Four battery blocks stand two by two in a tray, and something must keep them down when the vehicle crosses a bump.

Origin: centre of the blocks' common top face, x along the tray. The blocks reach to x = ±483 mm. An M8 rod rises beyond each end at x = ±514.5, y = 0, and its nut is tightened to 1 kN. Vent plugs begin 80 mm either side of the centre line, with the live poles beyond them, so stay clear of both. You may go out to x = ±600 and up by 20 mm.

The main fuse holder should ride on this part, close to the battery. It weighs 0.24 kg and has two M5 screws at x = 264 and 396, which reach 8 mm in. The blocks lie directly underneath, and acid mist is about. Only 20 a year.

One flat bar along the joint between the blocks presses on all four of them. It lies far from the vents and poles, and it leaves the cells open for topping up.

I saw it from S235 flat bar, 38.1 x 19 mm and 1,059 mm long, with a 9 mm hole for each rod. The rods pull 31.5 mm outside the last block's edge, so the moment there is 1,000 N x 31.5 mm = 31.5 N m. Over 2,304 mm³ that is 14 MPa, and at the fuse's tapped holes, where 2,002 mm³ are left, 16 MPa. S235 yields at 235 MPa.

The same moment runs all along between the blocks' outer ends, 966 mm apart, and it sets the thickness. It would bow a 9.5 mm bar up by 31,500 x 966² / (8 x 210,000 x 2,744) = 6.4 mm. On a bump the blocks' inner ends could then rise 6 mm before they met the bar, and only its own stiffness would restrain them. At 19 mm the bar is eight times as stiff and bows by 0.8 mm. It still presses at the outer ends only, but the inner ends meet it after 0.8 mm, and it stays within the 20 mm allowed.

The thickness also serves the fuse. Its two M5 screws reach 8 mm in, and 19 mm of steel takes them without their ends touching the battery, so no nuts are needed underneath. Zinc plating suits the acid mist better than bare steel. Besides plating, sawing and four holes, two of them tapped, are all the work.

CAD program (CadQuery, mm):

```python
"""Hold down. It also carries the main fuse."""

import cadquery as cq

SIDES = (1, -1)
CLEAR = {3: 3.4, 4: 4.5, 5: 5.5, 6: 6.6, 8: 9, 10: 11, 12: 13.5}
TRAY_L = 981
LUG_X = TRAY_L / 2 + 24
BAR_W = 38.1
BAR_T = 19.05  # at half of this, the nuts would bow it 6 clear of the blocks' inner ends
MAIN_FUSE_X = 330
FUSE_HOLES = [(0, side * 66) for side in SIDES]

bar = (
    cq.Workplane("XY")
    .box(2 * LUG_X + 30, BAR_W, BAR_T, centered=(True, True, False))
    .faces(">Z")
    .workplane(origin=(0, 0, BAR_T))
    .pushPoints([(side * LUG_X, 0) for side in SIDES])
    .hole(CLEAR[8])
    .pushPoints([(MAIN_FUSE_X + y, 0) for _, y in FUSE_HOLES])
    .hole(5)
)

result = bar
```
